Inside each half roller of a pool cleaner, a core must carry a stretched-on rubber brush and turn it with up to 3.9 N m. Between shoulders 173 mm apart it joins two end pieces that run on a 12 mm axle. The driven one has a spigot 49.06 mm across and 12 mm long, with four lugs outside it, 7.9 mm wide and 7.7 mm long. The other has a plain spigot 44.56 mm across and 14.8 mm long. Both spigots are measured at the shoulder, and taper by 0.7 degrees a side toward their tips. The brush slides on from that plain end and mustn't slip round; the core may be up to 60 mm across. Standing on the poolside full of water, the robot puts about 63 N on each half roller. It runs flooded with chlorinated water. Make 20,000 a year.

The two spigots differ by 4.5 mm, which suits a tapered tube: 54 mm across at the driven end and 49.8 mm at the other, with a 2.5 mm wall. The taper is the mould's draft, 0.7 degrees, and it lets the brush start loosely and tighten as it goes on. The core enters from the wide end; only the plain spigot's seat is drafted the other way.

Four notches, 8 by 8 mm, take the lugs. At 3.9 N m each lug pushes with 3.9 / (4 × 0.0257) = 38 N on about 17 mm², or 2 MPa. The spigots therefore only centre the tube.

Four ribs along the outside, 1.2 mm high, key the brush. They widen from 1.4 to 5.8 mm toward the driven end, so they too tighten with the taper.

Bending is small. With 63 N at mid-length the moment is 2.7 N m, and the tube sees about 0.6 MPa, so ABS is enough. The seat for the plain spigot is 15 mm deep and has a bevelled mouth.

The part in CadQuery (millimetres):

```python
"""Roller tube."""

import math
import cadquery as cq

PIN_DRAFT = 0.7
TUBE_L = 173
TUBE_D = 54
TUBE_WALL = 2.5
TUBE_KEYS, KEY_W, KEY_H, NOTCH = 4, 3.6, 1.2, 8
CAP_SEAT = 44.5
SEAT_L = 15
SEAT_BEVEL = 0.5


def slope(degrees):
    return math.tan(math.radians(degrees))


def rib(length, thickness, start, end, draft=PIN_DRAFT):
    """A drafted block along z, its root at start."""
    less = 2 * abs(end - start) * slope(draft)
    return (
        cq.Workplane("XY", origin=(0, 0, end))
        .rect(length - less, thickness - less)
        .workplane(offset=start - end)
        .rect(length, thickness)
        .loft(ruled=True)
    )


def tube_r(z):
    return TUBE_D / 2 - (TUBE_L - z) * slope(PIN_DRAFT)


def tube_key():
    middle = (KEY_H - 1) / 2
    return (
        cq.Workplane("XY")
        .moveTo(tube_r(0) + middle, 0)
        .rect(KEY_H + 1, KEY_W - 2.2)
        .workplane(offset=TUBE_L)
        .moveTo(tube_r(TUBE_L) + middle, 0)
        .rect(KEY_H + 1, KEY_W + 2.2)
        .loft(ruled=True)
    )


seat = [(CAP_SEAT / 2 - z * slope(PIN_DRAFT), z) for z in (SEAT_L, SEAT_BEVEL)]
tube = (
    cq.Workplane("XZ")
    .polyline([
        *seat,
        (CAP_SEAT / 2 + SEAT_BEVEL, 0),
        (tube_r(0), 0),
        (TUBE_D / 2, TUBE_L),
        (TUBE_D / 2 - TUBE_WALL, TUBE_L),
        (tube_r(SEAT_L) - TUBE_WALL, SEAT_L),
    ])
    .close()
    .revolve(360, (0, 0, 0), (0, 1, 0))
)

key = tube_key()
notch = rib(4 * TUBE_WALL, NOTCH, TUBE_L, TUBE_L - NOTCH).translate((TUBE_D / 2, 0, 0))
for i in range(TUBE_KEYS):
    angle = i * 360 / TUBE_KEYS
    tube = tube.union(key.rotate((0, 0, 0), (0, 0, 1), angle))
    tube = tube.cut(notch.rotate((0, 0, 0), (0, 0, 1), angle + 45))

result = tube
```
